- Teal trim that carries the ridge on a toy robot's head over the back edge and down behind.
- Datum: middle of the head's horizontal seam; x forward, z up, in mm.
- The head shell has a channel for it, 25.8 wide, with its floor at z = 21. Behind x = −29 the channel drops to a ledge at z = 2.
- Two 2.3 mm screw holes go through the channel's floor at x = −17, 3.6 either side of the middle. They are reached from inside the head, and take 2 × 6 mm thread-forming screws whose heads bear on the underside of the floor, which is 1.8 mm thick.
- The ridge's front piece ends at x = −12 with its top at z = 27; the two should read as one line.
- A child's hand may press down here with 100 N.
- Nothing limits it to the rear or above.

The channel's step gives the strap its L shape: a bar on top and a leg down the back. It ends 0.1 mm above the ledge and starts about 0.4 mm behind the front piece. Its top at z = 27 continues that piece's line.

Teal ABS, injection moulded, gives the colour without paint. The body is about 21 mm wide and steps in toward the rear. Two side wings widen it to 25.6 mm, nearly the channel's width. The mould parts under the wings and is gated on one of them.

It is hollow from below and inside, with side walls of about 1.6 mm and 1.5 mm on top, because a solid block would sink as it cools. In the leg the hollow follows the stepped outside and leaves a wall of about 2 mm. A hollow with square corners would leave the leg's two rear corners up to about 4 mm thick above z = 6.5, 2.5 times the side walls, with sink marks on the visible back. The leg is now nowhere over 2.6 mm thick but at the wings' roots. Those stay at about 4 mm, and may sink a little where the channel's sides hide them.

Two 4.4 mm bosses stand on the channel's floor and take the screws from inside, so no head shows. If they alone carried the 100 N, each with about 11 mm² of foot, the pressure would be 4.5 MPa.

CAD program (CadQuery, mm):

```python
"""Rear strap."""

import math
import cadquery as cq

DRAFT = 0.8
SHUT_OFF = 3  # the lean of an edge along which the mould's halves close on each other
PLAY = 0.15  # between mouldings that only lie side by side
PILOT = 1.6
BOSS = 4.4
CHANNEL_FLOOR = 21
POCKET_X = -29
POCKET_FLOOR = 2
CREST_REAR = -12
STRAP_SCREWS = [(-17, -3.6), (-17, 3.6)]
STRAP = [(2.1, 10.4, -33, 9.5, -34.8, 8.2, -38.3), (6.7, 10.5, -33.1, 9.6, -34.9, 8.3, -38.4), (9.5, 10.4, -33, 8.6, -34.2, 5.4, -38.2), (21, 10.2, -32.4, 8.4, -33.5, 5.2, -37.3),
         (24.4, 10.1, -31.4, 8.3, -32.6, 5.1, -36.5), (26.2, 8.4, -30, 7.1, -31.2, 5, -35.2), (27, 7.4, -28.5, 6.2, -29.6, 4.8, -33)]  # level; half width and rear end of three steps
WING, WING_Z = (-39.3, -29.4, 10.1, 12.8), (6.7, 16.4)


def span(x0, x1, y0, y1):
    return [(x0, y0), (x1, y0), (x1, y1), (x0, y1)]


def lean(height, draft=DRAFT):
    return abs(height) * math.tan(math.radians(draft))


def slope(inset, height):
    """The draft that moves a side inward by inset over a height."""
    return math.degrees(math.atan2(inset, height))


def skin(rings):
    """A solid through rings of matching corners."""
    faces = [cq.Face.makeFromWires(cq.Wire.makePolygon(ring, close=True)) for ring in (rings[0], rings[-1])]
    for low, high in zip(rings, rings[1:]):
        for i in range(len(low)):
            a, b, c, d = low[i - 1], low[i], high[i], high[i - 1]
            if abs((b - a).cross(d - a).dot(c - a)) < 1e-6:
                faces.append(cq.Face.makeFromWires(cq.Wire.makePolygon([a, b, c, d], close=True)))
            else:
                faces.append(cq.Face.makeRuledSurface(cq.Edge.makeLine(a, b), cq.Edge.makeLine(d, c)))
    return cq.Solid.makeSolid(cq.Shell.makeShell(faces))


def prism(corners, z0, z1, draft=DRAFT):
    """An extrusion that narrows from z0 toward z1."""
    return cq.Workplane("XY", origin=(0, 0, z0)).polyline(corners).close().extrude(z1 - z0, taper=draft)


def both_sides(half):
    """A whole outline from its left half."""
    return [*half, *[(x, -y) for x, y in reversed(half)]]


def wing_part(z0, z1, inset0, inset1):
    """A length of the left wing between two levels and their insets."""
    x0, x1, y0, y1 = WING
    profile = cq.Sketch().rect(x1 - x0 - 2 * inset0, y1 - y0 - 2 * inset0).vertices().fillet(0.8 - inset0)
    return (
        cq.Workplane("XY", origin=((x0 + x1) / 2, (y0 + y1) / 2, z0))
        .placeSketch(profile)
        .extrude(z1 - z0, taper=slope(inset1 - inset0, z1 - z0))
    )


rings = []
for z, *steps in STRAP:
    half = [(CREST_REAR - PLAY - lean(z - POCKET_FLOOR, 0.6), steps[0]), *zip(steps[1::2], steps[::2])]
    rings.append([cq.Vector(x, y, z) for x, y in both_sides(half)])
strap = cq.Workplane(obj=skin(rings))

wing = wing_part(WING_Z[0], WING_Z[1] - 0.5, 0, 0.12).union(wing_part(WING_Z[1] - 0.5, WING_Z[1], 0.12, 0.5))
strap = strap.union(wing).union(wing.mirror("XZ"))

# What the head's own back takes from under the strap
strap_step = (
    cq.Workplane("XZ")
    .polyline([
        (POCKET_X + 0.5, CHANNEL_FLOOR),
        (0, CHANNEL_FLOOR),
        (0, 0),
        (POCKET_X + 0.5 - lean(CHANNEL_FLOOR, SHUT_OFF), 0),
    ])
    .close()
    .extrude(15, both=True)
)
strap = (
    strap.cut(strap_step)
    .cut(prism(span(-31.2, CREST_REAR - 1.7, -8.8, 8.8), 1, 24))
    .cut(prism(span(-31, CREST_REAR - 1.9, -6.3, 6.3), 22, 25.5))
)

# The leg's hollow follows the outside, also under its step at z = 6.7, so that the rear corners don't sink
strap = strap.cut(prism(both_sides([(-28, 8.3), (-32.3, 8.3), (-36.5, 5)]), 1, 24.4, draft=3.5))
hollow = both_sides([(-28, 7.8), (-33.8, 7.8), (-36.6, 6.8)])
hollow_top = (
    cq.Workplane("XY", origin=(0, 0, 6.5))
    .polyline(hollow)
    .close()
    .offset2D(-0.08)
    .extrude(2, taper=slope(1.8 - 0.08, 2))
)
strap = strap.cut(prism(hollow, 1, 6.5, draft=slope(0.08, 5.5)).union(hollow_top))

boss = (
    cq.Workplane("XZ")
    .polyline([(0, CHANNEL_FLOOR), (BOSS / 2, CHANNEL_FLOOR), (BOSS / 2 + lean(26 - CHANNEL_FLOOR, 0.6), 26), (0, 26)])
    .close()
    .revolve(360, (0, 0, 0), (0, 1, 0))
)
# A drafted hole with its lead-in
pilot = (
    cq.Workplane("XZ")
    .polyline([
        (0, CHANNEL_FLOOR),
        (PILOT / 2 + 0.3, CHANNEL_FLOOR),
        (PILOT / 2, CHANNEL_FLOOR + 0.3),
        (PILOT / 2 - lean(25.8 - CHANNEL_FLOOR, 0.6), 25.8),
        (0, 25.8),
    ])
    .close()
    .revolve(360, (0, 0, 0), (0, 1, 0))
)
for x, y in STRAP_SCREWS:
    strap = strap.union(boss.translate((x, y, 0))).cut(pilot.translate((x, y, 0)))

result = strap
```
